In a tractor simulator's cab, the trainee's feet rest on painted steel between the pedals and the seat, and the floor tilts by up to 12°. A covering is wanted there that gives grip and takes the wear of shoes. Measured from the front edge of the lever consoles and from the cab's middle plane, the free floor reaches 326 mm forward to the pedal brackets, 560 mm left to the doorway and 420 mm right to another pedal's bolts. People of 120 kg step on it from the left. Five a year.

Rubber grips on a slope where paint doesn't, so I take 4 mm EPDM sheet and glue it down; loose, it would creep towards the pedals when the cab pitches.

The free floor sets the outline. At 300 × 860 mm the mat stays 18 mm behind the pedal brackets and 8 mm ahead of the consoles, so no edge gets trapped under either. To the left it stops 60 mm short of the doorway, close enough for the first step in to land on rubber. To the right, 60 mm remain to the pedal's bolts.

Corners have a 20 mm radius, because a square corner is the first to lift under a shoe.

For five a year the sheet is laser cut; a cutting die would not pay.

The part in OpenSCAD (millimetres):

```openscad
// Floor mat, lying on the floor at z = 0.
//
// The front is toward -x and the left toward -y. The cab's middle plane is y = 0; the front edge of the lever consoles lies at x = -242.

$fn = 96;

MAT_T = 4;

module rect(x0, x1, y0, y1, r) {
    translate([x0 + r, y0 + r])
        offset(r = r)
            square([x1 - x0 - 2 * r, y1 - y0 - 2 * r]);
}

module floor_mat() {
    linear_extrude(height = MAT_T)
        rect(-550, -250, -500, 360, 20);
}

floor_mat();
```
